Lead engineer to ballast: our indoor blimp is trimmed by hand before each show, and I need a carrier for the trim weights under its belly.

It holds up to fourteen steel weights of 5 g, each 19 × 11.5 × 3 mm, and a 2 g lump of putty 20 mm across and 4 mm high for the last gram. All must stay in while the hull pitches and rolls gently, and each weight must come out singly, by fingertip, without tools.

The datum is a point on the underside of the skin, at the same place along the hull as the centre of the gas. The weights should be grouped evenly about it. The skin there is soft film, convex downward with a radius of 338 mm about a fore-and-aft axis, and gives when pressed. The belly seam runs 47 mm to one side and must stay free. Total load is 0.7 N, hanging. The carrier's own weight costs payload. Yearly need: 30.

Lids or clips for fourteen weights would cost weight, so the film serves as the lid.

- Two rows of seven cells, each 12 × 20 mm, give a weight 0.5 and 1 mm of play. The block is 91 × 43 mm and centred on the datum, so its edge stays about 26 mm from the seam.
- Each cell opens sideways over a lip 1.5 mm high, half a weight's thickness. A weight rests behind the lip. A fingertip through the 12 × 11 mm window in the floor lifts it into the soft film, and it slides out.
- The windows also take away more than half of the cells' floors.
- The putty has a round cup of 20 mm bore at one end, open downward.
- Feet 0.9 to 1.5 mm thick run about 6.5 mm beyond the cells at both ends and give the glue its area. The upper side is hollowed to 338 mm.

The cells' walls are 0.9 mm in sintered PA12, which forms the undercuts without tooling.

The part in CadQuery (millimetres):

```python
"""Ballast pocket. Two rows of cells under the belly, and a cup for the putty. The film keeps each weight behind a low lip;
a fingertip through the window lifts it into the soft film and slides it out over the lip.
Drawn upside down: the origin is the datum on the skin, x runs aft, and z points down, out of the hull."""

import math
import cadquery as cq

HULL = [(240, 260, 172), (300, 273, 203), (375, 288, 233), (465, 300, 261), (590, 313, 290), (740, 324, 314), (920, 335, 334),
        (1130, 344, 344), (1370, 347, 335), (1630, 349, 307), (1900, 356, 264), (2190, 346, 223), (2430, 319, 184), (2625, 281, 148)]
LEFT, RIGHT = -1, 1
WALL = 0.9
WEIGHT = (19, 11.5, 3)
WEIGHT_PITCH = 12.9
POCKET_AT = (1290, -172)
POCKET_ROWS = 7
POCKET_WINDOW = 11
PUTTY_D, PUTTY_HIGH = 20, 4  # a lump of putty is pinched down to trim within 0.2 g; the blimp's side fins can lift 1 to 2 g in flight, which covers the rest


def ring_at(x, rings=HULL):
    """Height of the centre and radius at x."""
    a, b = next((a, b) for a, b in zip(rings, rings[1:]) if x <= b[0] or b is rings[-1])
    return tuple(p + (q - p) * (x - a[0]) / (b[0] - a[0]) for p, q in zip(a[1:], b[1:]))


def girth(x):
    """Radius to which a foot at x is hollowed."""
    return round(ring_at(x)[1] * math.hypot(1, ring_at(x + 0.5)[1] - ring_at(x - 0.5)[1]))


def hull_under(radius, lift=0.0):
    """The hull as a cylinder along x whose top lies at z = lift."""
    return cq.Workplane("YZ", origin=(-100, 0, -radius)).circle(radius + lift).extrude(200)


POCKET_FLOOR, CELL = WEIGHT[2] + 0.4, (WEIGHT_PITCH - WALL, WEIGHT[0] + 1)
POCKET_CELLS = [((row - (POCKET_ROWS - 1) / 2) * WEIGHT_PITCH, side * (CELL[1] + WALL) / 2) for row in range(POCKET_ROWS) for side in (LEFT, RIGHT)]
PUTTY_X = -(POCKET_ROWS * WEIGHT_PITCH + WALL + PUTTY_D) / 2

part = (
    cq.Workplane("XY", origin=(0, 0, -2))
    .rect(POCKET_ROWS * WEIGHT_PITCH + WALL, 2 * CELL[1] + 3 * WALL)
    .extrude(2 + POCKET_FLOOR + WALL)
    .edges("|Z")
    .fillet(WALL)
)
cup = cq.Workplane("XY", origin=(PUTTY_X, 0, -2)).circle(PUTTY_D / 2 + 1.5 * WALL).extrude(2 + POCKET_FLOOR + WALL)
feet = cq.Workplane("XY", origin=(0, 0, -2)).rect(POCKET_ROWS * WEIGHT_PITCH + 14, 2 * CELL[1]).extrude(2 + WALL)
cells = cq.Workplane("XY", origin=(0, 0, -2)).pushPoints(POCKET_CELLS).rect(*CELL).extrude(2 + POCKET_FLOOR)
mouths = (
    cq.Workplane("XY", origin=(0, 0, -2))
    .pushPoints([(x, 2 * y) for x, y in POCKET_CELLS])
    .rect(*CELL)
    .extrude(2 + POCKET_FLOOR - WEIGHT[2] / 2)
)
windows = cq.Workplane("XY", origin=(0, 0, POCKET_FLOOR)).pushPoints(POCKET_CELLS).rect(CELL[0], POCKET_WINDOW).extrude(WALL)
putty = cq.Workplane("XY", origin=(PUTTY_X, 0, WALL)).circle(PUTTY_D / 2).extrude(2 * PUTTY_HIGH)

result = (
    part.union(cup)
    .union(feet)
    .cut(cells)
    .cut(mouths)
    .cut(windows)
    .cut(putty)
    .cut(hull_under(girth(POCKET_AT[0])))
)
```
